Background: first reduction in a servo's gearbox, straight off the motor, 5:1. Heights are from the wheel's underside.
- Driven by a 10-tooth pinion: module 0.3, 20°, profile shift +0.35, 9 mm between axes.
- Up to 3,400 rpm, and 0.039 N m at stall.
- Fixed to a hardened 12-tooth pinion of module 0.3 and shift +0.35, whose teeth are turned down to 3.96 mm over whatever length the wheel needs. The joint carries the full torque.
- A fixed deck lies 0.3 mm below; another wheel turns 1.4 mm above.
- At assembly it slides in sideways through a gap 1.3 mm high.
- Room round the axis: radius 7.85 mm.
- The finest hob available is module 0.3.
- 100,000 a year.

Five to one on 10 teeth means 50, and a shift of -0.35 balances the pinion's, so the axes stay 9 mm apart. The tips come to 15.4 mm, which clears the room by about 0.15 mm.

The load is small: 0.039 N m at 7.5 mm is 5.2 N. On a 1 mm face that makes roughly 70 MPa at the tooth root, so 7075-T6 aluminium has plenty in hand. On the fastest wheel its low mass helps the servo start and reverse. One millimetre also passes the 1.3 mm gap and leaves 0.4 mm to the wheel above.

A plain flat disc can be blanked from strip, broached and hobbed, with no turning. The broached hole has twelve notches, 3.3 mm at the inside and 3.9 at the tips. The hard pinion is 0.06 mm larger and bites in like a knurl, so the teeth carry the torque.

The model, in CadQuery:

```python
"""First wheel."""

from math import acos, cos, pi, radians, sin, tan
import cadquery as cq

PRESSURE_ANGLE = 20
SHIFT = 0.35
FREE_MESH = 0.03
WHEEL_1 = (0.3, 50, -SHIFT, FREE_MESH)
PINION_1 = (0.3, 12, SHIFT, FREE_MESH)
WHEEL_1_T = 1
FINE_SEAT = (3.3, 3.9, 0.06, 2)  # the pinion's teeth bite into the aluminium as a knurl does


def tip_d(gear):
    module, teeth, shift, _ = gear
    return module * (teeth + 2 + 2 * shift)


def root_d(gear):
    module, teeth, shift, _ = gear
    return module * (teeth - 2.5 + 2 * shift)


def flank(gear, inner_d, outer_d, count=5):
    """(radius, half the tooth's angle) along an involute flank; it is radial inside the base circle."""
    module, teeth, shift, backlash = gear
    angle = radians(PRESSURE_ANGLE)
    base_r = module * teeth / 2 * cos(angle)
    at_base = (pi / 2 + 2 * shift * tan(angle) - backlash / module) / teeth + tan(angle) - angle
    radii = [(inner_d + (outer_d - inner_d) * k / (count - 1)) / 2 for k in range(count)]
    rolls = [acos(min(base_r / r, 1)) for r in radii]
    return [(r, at_base - tan(roll) + roll) for r, roll in zip(radii, rolls)]


def polar(radius, angle):
    return radius * cos(angle), radius * sin(angle)


def gear_outline(gear):
    """A spur gear with a tooth on +x."""
    side, pitch = flank(gear, root_d(gear), tip_d(gear)), 2 * pi / gear[1]
    (root_r, root_half), (tip_r, _) = side[0], side[-1]
    outline = cq.Workplane("XY").moveTo(*polar(root_r, -root_half))
    for middle in (k * pitch for k in range(gear[1])):
        rising = [polar(r, middle - half) for r, half in side]
        falling = [polar(r, middle + half) for r, half in reversed(side)]
        outline = (
            outline.spline(rising[1:], includeCurrent=True)
            .threePointArc(polar(tip_r, middle), falling[0])
            .spline(falling[1:], includeCurrent=True)
            .threePointArc(polar(root_r, middle + pitch / 2), polar(root_r, middle + pitch - root_half))
        )
    return outline.close()


def seat_corners(pinion, seat):
    """The toothed hole that is broached in a wheel for its pinion's shortened teeth."""
    inner_d, outer_d, _, points = seat
    side, pitch = flank(pinion, inner_d, outer_d, points), 2 * pi / pinion[1]
    tooth = [(r, -half) for r, half in side] + side[::-1]
    return [polar(r, k * pitch + half) for k in range(pinion[1]) for r, half in tooth]


gear = WHEEL_1
thickness = WHEEL_1_T
its_pinion = PINION_1
seat = FINE_SEAT

result = (
    gear_outline(gear)
    .polyline(seat_corners(its_pinion, seat))
    .close()
    .extrude(thickness)
)
```
